- Two of these limit the swivel of a hydraulic motor, one at each end, so 6,000 a year are needed.
- Datum: the outer face of the housing boss, which has an M16 x 2 thread right through.
- Inside: a hardened lens plate with a rounded end of 45 mm radius comes to rest against the screw, 44 mm below the datum at one stop and 55 mm at the other. The contact lies up to 4.2 mm off the screw's axis.
- Outside: a sealing ring, a lock nut and a second ring take 13 mm. A closed M16 cap over them is threaded 27 mm deep, and the screw can go no further into it.
- Load: up to 26 kN along the screw.
- The screw is set from outside on a test stand, with the nut loose, and then locked.
- Oil inside, weather outside.

One screw has to suit both depths. At 80 mm long it stands 36 or 25 mm out of the boss, which leaves 23 or 12 mm for the cap to grip.

The lens presses on the flat tip along a line, at roughly 1,500 MPa under 26 kN, so the tip must be hard. The thread must stay tough. I turn the screw from 42CrMo4 and harden only the tip, by induction to 55 HRC, then grind its face square. Phosphate protects the rest.

The tip is 13.4 mm across, small enough to pass through the thread, and 9 mm long. Its flat reaches 6.3 mm from the axis, so a contact 4.2 mm off centre still lies on it. The rim is rounded to 0.4 mm. Spread evenly over the tip, the load gives 26 kN / 141 mm² = 184 MPa. At 4.2 mm off centre it also bends the screw, with 26 kN x 4.2 mm = 109 N m. Over the tip's section modulus of 236 mm³ that adds 462 MPa, so one side bears about 650 MPa. The bar must therefore be quenched and tempered, to a yield strength of at least 750 MPa.

A slot 2.5 mm wide and deep across the outer end takes a screwdriver while the nut is tightened.

The part in FreeCAD (millimetres):

```python
"""Stop screw.

The origin is the middle of the tip's face, which lies 44 or 55 mm below the
boss's outer face, the brief's datum. z runs outward along the screw.
"""

import math

import FreeCAD as App
import Part
from FreeCAD import Vector

STOP_THREAD, STOP_TIP, STOP_EDGE, STOP_NOSE, STOP_LENGTH = 16, 13.4, 0.4, 9, 80
DRIVER_SLOT = (2.5, 2.5)

# The rounded edge of the tip
edge_start = Vector(STOP_TIP / 2 - STOP_EDGE, 0, 0)
edge_end = Vector(STOP_TIP / 2, 0, STOP_EDGE)
edge_middle = Vector(STOP_TIP / 2 - STOP_EDGE * (1 - math.sqrt(0.5)), 0, STOP_EDGE * (1 - math.sqrt(0.5)))
tip_edge = Part.Arc(edge_start, edge_middle, edge_end).toShape()

# The rest of the half section, from the tip's edge round to its start
outline = Part.makePolygon([
    edge_end,
    Vector(STOP_TIP / 2, 0, STOP_NOSE - 1.5),
    Vector(STOP_THREAD / 2, 0, STOP_NOSE),
    Vector(STOP_THREAD / 2, 0, STOP_LENGTH - 1.5),
    Vector(STOP_THREAD / 2 - 1.5, 0, STOP_LENGTH),
    Vector(0, 0, STOP_LENGTH),
    Vector(0, 0, 0),
    edge_start,
])
half_section = Part.Face(Part.Wire([tip_edge] + outline.Edges))
screw = half_section.revolve(Vector(0, 0, 0), Vector(0, 0, 1), 360)

slot_width, slot_depth = DRIVER_SLOT
slot = Part.makeBox(2 * STOP_THREAD, slot_width, slot_depth,
                    Vector(-STOP_THREAD, -slot_width / 2, STOP_LENGTH - slot_depth))

result = screw.cut(slot)
Part.show(result)
```
